Wanted, 2,000 a year: the driving half of a split output gear that rolls a robot's forearm without play. It runs in oil and passes 190 N m at the peak.

Measure from the spindle bearing's rear face, rearwards, in mm.
- Spindle: 84.98 diameter, with an 8 x 7 x 22 key at 6 to 28. A nut clamps the gear endwise against the bearing's inner ring, 100 across, through a bush that meets the gear at 30.
- Pinion: 17 teeth, module 1.25, 116.875 from the axis. This half meshes at 22 to 36.
- Neighbouring gear: 128 across, on the pinion's shaft, at 7 to 19.
- Sprung half: a disc 191 across at 30 to 35.9, its teeth behind at 36.5 to 42. Six springs, 8 across and 26.5 long when free, lie half in each gear at 85 radius. They are wound up 3 mm at assembly, to a length of 20, through holes on a 164 circle.
- Tooth flanks cannot be ground after hardening.

The 10:1 step from 17 teeth gives 170, so the gear is 215 across. A forged blank of 16MnCr5 saves turning away the steel between rim and hub. After hobbing it is case hardened, and the bore is ground.

The neighbouring gear reaches to 116.9 − 64 = 52.9 mm from the axis. The hub is therefore 98 across and passes it with 3.9 mm to spare. It runs from the bearing to the bush, so the nut clamps it solid.

The rim overhangs the web by 6 mm and takes the sprung half's disc inside, which keeps the two rows of teeth 0.5 mm apart. Six pockets, 23 long and 4.1 deep, hold half of each spring: 20 for the spring and 3 for winding up. They leave 3.9 mm of the 8 mm web. Twelve 22 mm holes lighten the web, and six of 6.6 mm take the winding pin.

The model, in build123d:

```python
"""J4 ring gear. The spindle bearing's rear face is at Z = 178, and rearwards is -Z."""

import math
from collections import namedtuple
from build123d import *

CENTRE = (0, 0)
PITCH = {3: 0.5, 4: 0.7, 5: 0.8, 6: 1, 8: 1.25, 10: 1.5, 12: 1.75, 15: 1, 16: 2, 36: 1.5}
CLEAR = {3: 3.4, 4: 4.5, 5: 5.5, 6: 6.6, 8: 9, 10: 11, 12: 13.5, 16: 18}
LEAD_IN = 0.5
DRILL_POINT = 140


def spot(side, uv, level):
    """The point at a level along an axis; uv are the other two coordinates in their order."""
    u, v = uv
    return Vector({"X": (level, u, v), "Y": (u, level, v), "Z": (u, v, level)}[side[-1]])


def sign(side):
    return -1 if side[0] == "-" else 1


def polar(radius, angle, about=CENTRE):
    return about[0] + radius * math.cos(math.radians(angle)), about[1] + radius * math.sin(math.radians(angle))


def circle_of(count, diameter, start=0.0, about=CENTRE):
    return [polar(diameter / 2, start + 360 * k / count, about) for k in range(count)]


def turned_by(points, angle, at=CENTRE):
    return [polar(math.hypot(*p), math.degrees(math.atan2(p[1], p[0])) + angle, at) for p in points]


def four(width, height, about=CENTRE):
    return [(about[0] + i * width / 2, about[1] + j * height / 2) for i, j in ((1, 1), (-1, 1), (-1, -1), (1, -1))]


def oblong(u0, u1, v0, v1, radius=0):
    return [(u1, v1, radius), (u0, v1, radius), (u0, v0, radius), (u1, v0, radius)]


def inward(corners):
    """The inward normal of each edge of a polygon."""
    points = [Vector(c[0], c[1]) for c in corners]
    edges = list(zip(points, points[1:] + points[:1]))
    hand = math.copysign(1, sum(a.cross(b).Z for a, b in edges))
    return [Vector(0, 0, hand).cross((b - a).normalized()) for a, b in edges], hand


def rounded(corners, inset=0.0):
    """Each corner (u, v, radius) as one point, or as start, middle and end of its arc; inset moves the edges in."""
    normals, hand = inward(corners)
    out = []
    for k, (u, v, radius) in enumerate(corners):
        a, b = normals[k - 1], normals[k]
        mitre = (a + b) / (1 + a.dot(b))
        corner = Vector(u, v) + mitre * inset
        convex = math.copysign(1, a.cross(b).Z * hand)
        r = convex * max(radius - convex * inset, 1)
        arc = [corner + (mitre - n) * r for n in (a, (a + b).normalized(), b)]
        out.append([(p.X, p.Y) for p in (arc if radius else [corner])])
    return out


def outline(axis, level, corners, inset=0.0):
    """The sketch of a polygon with round corners, square to an axis."""
    turns = [[spot(axis, p, level) for p in turn] for turn in rounded(corners, inset)]
    edges = []
    for turn, following in zip(turns, turns[1:] + turns[:1]):
        if len(turn) == 3:
            edges.append(Edge.make_three_point_arc(*turn))
        edges.append(Edge.make_line(turn[-1], following[0]))
    return Face(Wire(edges))


def prism(axis, corners, start, end, inset=0.0):
    return Solid.extrude(outline(axis, start, corners, inset), spot(axis, CENTRE, end - start))


def drum(axis, uv, steps):
    """A solid of revolution through steps of (diameter, level)."""
    rim = [(0, steps[0][1]), *steps, (0, steps[-1][1])]
    points = [spot(axis, polar(d / 2, 101, uv), level) for d, level in dict.fromkeys(rim)]
    return Solid.revolve(Face(Wire.make_polygon(points)), 360, Axis(spot(axis, uv, 0), spot(axis, CENTRE, 1)))


def rod(axis, uv, d, start, end):
    return drum(axis, uv, [(d, start), (d, end)])


def half_section(profile):
    """The sketch of a turned piece from (diameter, z) or (diameter, z, chamfer)."""
    return Face(Wire.make_polygon([(d / 2, 0, z) for d, z in chamfered(profile)]))


def chamfered(profile):
    out = []
    for k, (d, z, *size) in enumerate(profile):
        here = Vector(d / 2, z)
        beside = [Vector(p[0] / 2, p[1]) for p in (profile[k - 1], profile[(k + 1) % len(profile)])]
        out += [(round(2 * p.X, 4), round(p.Y, 4)) for p in ([here + (q - here).normalized() * size[0] for q in beside] if size else [here])]
    return out


Cut = namedtuple("Cut", "kind name side at d top floor raw", defaults=[0])


def pocket(name, side, corners, top, floor):
    return Cut("pocket", name, side, corners, 0, top, floor)


def drilled(name, side, points, d, top, floor):
    return Cut("drill", name, side, points, d, top, floor)


def pilot_depth(cut):
    """How far the drill goes past a thread or a reamed hole."""
    return {"tap": 2 * PITCH.get(cut.d, 0) + 0.5, "ream": 1}.get(cut.kind, 0)


def point_length(d, angle=DRILL_POINT):
    return d / 2 / math.tan(math.radians(angle / 2))


def removed(cut):
    """The solids that a feature takes away."""
    s, d, top, floor = sign(cut.side), cut.d, cut.top, cut.floor
    if cut.kind in ("face", "pocket"):
        return [prism(cut.side, cut.at, top, floor)]
    if cut.kind == "slot":
        (u, start), (_, end) = cut.at
        return [prism(cut.side, oblong(u - d / 2, u + d / 2, start, end), top, floor).fuse(*[rod(cut.side, at, d, top, floor) for at in cut.at])]
    if cut.kind == "spigot":
        stays = drum(cut.side, cut.at[0], [(d - 2 * LEAD_IN, top), (d, top - s * LEAD_IN), (d, floor)])
        return [rod(cut.side, cut.at[0], cut.raw, top, floor).cut(stays)]
    deep = floor - s * pilot_depth(cut)
    steps = {
        "bore": [(d + 2 * LEAD_IN, top), (d, top - s * LEAD_IN), (d, floor)],
        "sink": [(d, top), (0, floor)],
        "drill": [(d, top), (d, floor), (0, floor - s * point_length(d))],
        "jig": [(d, top), (d, floor), (0, floor - s * point_length(d, 118))],
        "sized": [(d, top), (d, floor), (cut.raw, floor), (0, floor - s * point_length(cut.raw, 118))],
        "tap": [(d, top), (d, floor), (cut.raw, floor), (cut.raw, deep), (0, deep - s * point_length(cut.raw))],
    }.get(cut.kind.replace("ream", "tap"), [(d, top), (d, floor)])
    return [drum(cut.side, at, steps) for at in cut.at]


def machine(cuts):
    """Cuts the features from the part that is being built."""
    if cuts:
        add([solid for cut in cuts for solid in removed(cut)], mode=Mode.SUBTRACT)


Teeth = namedtuple("Teeth", "module count")
J4_RING = Teeth(1.25, 170)
BACKLASH = 0.04
PRESSURE_ANGLE = 20
KEYS = {4: (4, 2.5, 1.8), 5: (5, 3, 2.3), 8: (7, 4, 3.3)}  # DIN 6885 by width: height, depth in the shaft, depth in the hub
Turned = namedtuple("Turned", "profile cuts teeth keyway", defaults=[(), None, None])


def tip(teeth):
    return teeth.module * (teeth.count + 2)


def half_tooth(module, count, radius, backlash=BACKLASH):
    """Half the angle, in degrees, that an involute tooth takes at a radius."""
    alpha, pitch = math.radians(PRESSURE_ANGLE), module * count / 2
    roll = math.acos(min(1, pitch * math.cos(alpha) / radius))
    return math.degrees((math.pi / 2 - backlash) / count + math.tan(alpha) - alpha - math.tan(roll) + roll)


def tooth_gaps(teeth, level):
    """The sketch of a ring whose inner edge is the gear's outline."""
    m, count = teeth
    root, top = m * (count / 2 - 1.25), tip(teeth) / 2
    foot = max(root, m * count / 2 * math.cos(math.radians(PRESSURE_ANGLE)))
    edges = []
    for k in range(count):
        def at(radius, hand, step=0):
            return (*polar(radius, 360 * (k + step) / count + hand * half_tooth(m, count, radius)), level)
        for hand in (-1, 1):
            edges.append(Edge.make_three_point_arc(at(foot, hand), at((foot + top) / 2, hand), at(top, hand)))
            if foot > root:
                edges.append(Edge.make_line(at(root, hand), at(foot, hand)))
        edges.append(Edge.make_three_point_arc(at(top, -1), at(top + 0.3 * m, 0), at(top, 1)))
        edges.append(Edge.make_three_point_arc(at(root, 1), at(root, 0, 0.5), at(root, -1, 1)))
    return Face(Wire.make_circle(top + 2 * m, Plane.XY.offset(level)), [Wire(edges)])


def keyway(width, d):
    return oblong(0, d / 2 + KEYS[width][2], -width / 2, width / 2)


SCISSOR_FACE = 148
SPRING_RADIUS = 85
SPRING_ANGLES = range(0, 360, 60)
WIND_UP = 3
SPRING_D = 8
SPRING_FITTED = 20
WEB_HOLES, WINDING_HOLES = circle_of(12, 132, 15), circle_of(6, 164, 30)


def spring_pockets(side, start, end):
    corners = four(13, end - start, (SPRING_RADIUS, (start + end) / 2))
    return [pocket("spring pocket", side, [(*corner, 2.5) for corner in turned_by(corners, angle)], SCISSOR_FACE,
            SCISSOR_FACE - sign(side) * (SPRING_D / 2 + 0.1)) for angle in SPRING_ANGLES]


RING_GEAR = Turned([(85, SCISSOR_FACE, 0.5), (194, SCISSOR_FACE), (198, 142), (tip(J4_RING), 142), (tip(J4_RING), 156), (98, 156), (98, 178, 0.5),
                    (85, 178, 0.5)],
                   [*spring_pockets("-Z", -SPRING_FITTED / 2, SPRING_FITTED / 2 + WIND_UP), drilled("lightening holes", "-Z", WEB_HOLES, 22, SCISSOR_FACE, 157),
                    drilled("winding holes", "-Z", WINDING_HOLES, CLEAR[6], SCISSOR_FACE, 157)],
                   (J4_RING, 142, 156), (8, 85))
piece = RING_GEAR

with BuildPart() as part:
    revolve(half_section(piece.profile), Axis.Z)
    if piece.teeth:
        teeth, start, end = piece.teeth
        extrude(tooth_gaps(teeth, start), end - start, dir=(0, 0, 1), mode=Mode.SUBTRACT)
    if piece.keyway:
        extrude(outline("Z", 0, keyway(*piece.keyway)), 1000, both=True, mode=Mode.SUBTRACT)
    machine(piece.cuts)

result = part.part
```
